This glowing bone is the core of a toy dinosaur's left arm and also its shoulder bearing: it pushes into the chest by hand, turns, stays where it is left and pulls out again. Measured in mm from the shoulder axis at the arm's back, the chest offers a cone at 30 degrees to the axis, 5.8 across at its mouth, then a bore that narrows from 5.2 to 5.07 at 6.9 deep; beyond that a sprung leaf, 2.4 wide, rests 1.9 from the axis at 8.2 deep and presses with about 1.4 N when pushed out 0.25, and a wall stands at 9.9. On the outside a clear cover leaves 3.1 of height and brings a tapered pin, 2.0 to 1.4 with a 0.25 nib on its lower rear side (50 degrees below straight back), down the axis to catch 3.2 below the arm's back, a 1.85 pin, 2.0 long, at 9.2 forward and 7.1 down, and two 0.2 nibs under the edge at (-8.2, -4.6) and (-2, -6.4); the claws, 18 from the axis, take 10 N sideways, and 100,000 are needed a year.

The chest already has the spring, so the peg can be stiff. That suits phosphorescent ABS, whose pigment makes it a poor spring. Peg and flat arm are one moulding; the groove near the peg's end is an undercut of 0.3 mm a side, so two slides of the mould close round the peg.

The peg starts with a cone that matches the mouth, runs through the bore as a journal that narrows with it from 5.05 to 4.92 mm, 0.15 mm under it all the way, and has a 4.2 mm groove behind a 4.8 mm head. The leaf presses on the head's 40 degree ramp and so draws the cone home; friction there holds the pose. At 9.6 mm long, the peg clears the wall by 0.3 mm.

A claw load of 10 N x 18 mm = 180 N mm gives 180 / 12 = 15 MPa at the mouth of the sleeve, with the hole for the cover's pin taken off.

That hole runs right through the peg, with a ledge for the nib, and keeps the peg from being a thick lump. Two 15 degree bevels under the arm's edge receive the cover's small nibs.

The model, in FreeCAD:

```python
"""Arm bone left.

From the shoulder axis at the arm's back, X runs toward the tail, Y up and Z out from the chest; the peg points to -Z.
"""

import math
import FreeCAD as App
import Part
from FreeCAD import Vector

GAP = 0.3  # bone to skin
DRAFT = math.tan(math.radians(1))
STEEP = math.tan(math.radians(0.6))  # draft of journals and springs
LEAD = 0.3  # lead-in of pins and holes
PLAY = 0.15  # comes off the diameter of a plain pin or a journal
PIN_D, PIN_L = 2.0, 2.0  # plain pins only locate
CLICK_L = 6.0
CLICK_TIP_D = 1.4
CLICK_PRELOAD = 0.03
NIB = 0.25
NIB_RAMP = 55
NIB_LAND = 0.15
PAST = 0.5  # holes start half of this outside their mouths
SIDE_PLAY = 0.1  # between an arm and the chest
SHOULDER_D, SHOULDER_L, SHOULDER_CONE_D, SHOULDER_CONE = 5.2, 6.8, 5.8, 30
GROOVE_D, GROOVE_AT, PEG_HEAD_D, PEG_RAMP, PEG_L = 4.2, 8.1, 4.8, 40, 9.6  # lengths from the arm's back
ARM_BONE = [(0, 3, 1), (2.2, 2.3, 1), (3, 0, 1), (2.6, -3.1, 1), (0.8, -5.3, 1), (-2, -6.4, 0.8), (-5.3, -7.2, 0.4), (-7.2, -8.6),
            (-7.6, -11), (-7.8, -12.4), (-8.6, -12.9), (-9.4, -12.1), (-10, -9.7), (-11, -8.4), (-12, -9.5), (-12.3, -10.8), (-13.1, -11.3),
            (-13.9, -10.4), (-13.7, -8.1, 0.4), (-11.4, -5.9, 0.5), (-8.2, -4.6, 0.7), (-5, -3.5, 0.8), (-3.3, -0.7, 1), (-1.9, 2, 1)]
ARM_HIGH = 4.2
ARM_WALL = 1.1
ARM_BONE_EDGE = 0.5
HAND_PIN = (-9.2, -7.1)
ARM_CLICK_WAY = 310
ARM_NIBS = [((-8.2, -4.6), 104), ((-2, -6.4), 283)]  # a point of the bone's edge, and the way out from it
ARM_NIB = 0.2
ARM_NIB_W = 1.6
ARM_NIB_RAMP = 15


def closed_course(points, steps):
    """Point and direction along a smooth closed curve; steps are the runs from each point to the next."""
    runs, lap = steps * 3, sum(steps)
    marks = [sum(runs[:i]) for i in range(len(runs) + 1)]
    curve = Part.BSplineCurve()
    curve.interpolate(Points=points * 3 + points[:1], Parameters=marks)
    return lambda t: curve.getD1(lap + t)


def inward(points):
    """Turns a direction along this outline into the unit normal that points into it."""
    turn = math.copysign(1, sum(p.cross(q).z for p, q in zip(points, points[1:] + points[:1])))
    return lambda way: Vector(-way.y, way.x, 0).normalize() * turn


def slab(outline, high, edge, inset=0.0, foot=0.0, levels=6):
    """A flat-topped body with a rounded edge, on a smooth outline. A point's third number widens the rounding there."""
    rim = [Vector(*p) for p in outline]
    steps = [(q - p).Length for p, q in zip(rim, rim[1:] + rim[:1])]
    course, normal = closed_course(rim, steps), inward(rim)
    marks = [sum(steps[:i]) + s * f for i, s in enumerate(steps) for f in (0, 0.5)]
    rise, contours = high - foot, []
    for t in (k / levels for k in range(levels + 1)):
        z = foot + rise * t * (1.9 - 0.9 * t)
        points = [Vector(p.x, p.y, z) + normal(way) * (inset + 1.5 * DRAFT * (z - foot) + (edge + p.z) * t ** 3) for p, way in map(course, marks)]
        contour = Part.BSplineCurve()
        contour.interpolate(Points=points, PeriodicFlag=True, Parameters=[*marks, sum(steps)])
        contours.append(Part.Wire([contour.toShape()]))
    return Part.makeLoft(contours, True, False, False, 8)


def turned(*profile):
    """A body of revolution about Z, from points of (radius, Z)."""
    corners = [(0, profile[0][1]), *profile, (0, profile[-1][1]), (0, profile[0][1])]
    face = Part.Face(Part.makePolygon([Vector(r, 0, z) for r, z in corners]))
    return face.revolve(Vector(0, 0, 0), Vector(0, 0, 1), 360)


def run(rise, angle):
    """The length along Z of a ramp that stands at this angle to it."""
    return rise / math.tan(math.radians(angle))


def prism(profile, width):
    """A profile of (X, Z), drawn out to both sides."""
    corners = [Vector(x, -width / 2, z) for x, z in profile]
    return Part.Face(Part.makePolygon(corners + corners[:1])).extrude(Vector(0, width, 0))


def rings(*levels):
    """A body through circles of (X of the centre, radius, Z)."""
    circles = [Part.Wire([Part.makeCircle(r, Vector(x, 0, z))]) for x, r, z in levels]
    return Part.makeLoft(circles, True, True)


def socket(deep):
    """The hole for a plain pin that comes up through Z = 0."""
    r = PIN_D / 2
    return turned((r + LEAD / 2, -PAST / 2), (r + LEAD / 2, 0), (r, LEAD / 2), (r - STEEP * deep, deep))


def click_waist(ledge, stout):
    """The narrowest circle of a click pin's hole: it touches the pin under the nib, and lets it bend back."""
    r = CLICK_TIP_D * stout / 2
    front, back = r - CLICK_PRELOAD, -r - NIB - PLAY
    return (front + back) / 2, (front - back) / 2, ledge


def click_throat(ledge, stout=1.0):
    """That hole from its mouth at Z = 0 up to the ledge."""
    mouth = PIN_D * stout / 2 + PLAY
    return rings((0, mouth, -PAST / 2), (0, mouth, 0), click_waist(ledge, stout))


def click_bore(ledge, deep, stout=1.0):
    """That hole from the ledge on, where the nib lies."""
    x, waist, _ = click_waist(ledge, stout)
    r = waist - x + STEEP
    return rings((x, waist, ledge), (0, r, ledge + run(r - x - waist, NIB_RAMP)), (0, r + STEEP * deep, ledge + deep))


def facing(at, way, z=0.0):
    return App.Placement(Vector(*at, z), App.Rotation(Vector(0, 0, 1), way))


def handed(part, left):
    return part if left else part.mirror(Vector(0, 0, 0), Vector(0, 0, 1))


ARM_BONE_HIGH, ARM_LEDGE = ARM_HIGH - ARM_WALL, CLICK_L + LEAD
AT_ARM_CLICK = facing((0, 0), ARM_CLICK_WAY, ARM_BONE_HIGH)
INTO_PEG = AT_ARM_CLICK * App.Placement(Vector(0, 0, 0), App.Rotation(Vector(1, 0, 0), 180))


def arm_throat():
    return click_throat(ARM_LEDGE).transformed(INTO_PEG.toMatrix())


def arm_bore():
    return click_bore(ARM_LEDGE, deep=PEG_L).transformed(INTO_PEG.toMatrix())


def shoulder_peg():
    """Cone, journal, groove and head; it hangs from Z = 0."""
    r, cone, neck, head = (SHOULDER_D - PLAY) / 2, SHOULDER_CONE_D / 2, GROOVE_D / 2, PEG_HEAD_D / 2
    seat, end, crest = run(cone - r, SHOULDER_CONE), SHOULDER_L + SIDE_PLAY, GROOVE_AT + run(head - neck, PEG_RAMP)
    return turned((cone, 0), (r, -seat), (r - STEEP * (end - seat), -end), (neck, LEAD - GROOVE_AT), (neck, -GROOVE_AT),
                  (head, -crest), (head, -crest - NIB_LAND), (neck, -PEG_L))


def arm_bevel():
    """The bevel under the bone's edge that a nib of the skin lies on."""
    crest, slope = run(ARM_NIB, 45), math.tan(math.radians(ARM_NIB_RAMP))
    return prism([(-ARM_NIB - slope * (crest + 1), -1), (slope * 2 - ARM_NIB, crest + 2), (2, crest + 2), (2, -1)], ARM_NIB_W + 2 * GAP)


left = True

bone = slab(ARM_BONE, ARM_BONE_HIGH, ARM_BONE_EDGE)
bone = bone.fuse(shoulder_peg())
at_hand_pin = App.Placement(Vector(*HAND_PIN, 0), App.Rotation()) * INTO_PEG
for hole in (arm_throat(), arm_bore(), socket(PIN_L + PLAY).transformed(at_hand_pin.toMatrix())):
    bone = bone.cut(hole)
for at, way in ARM_NIBS:
    bone = bone.cut(arm_bevel().transformed(facing(at, way).toMatrix()))
bone = bone.removeSplitter()

result = handed(bone, left)
Part.show(result)
```
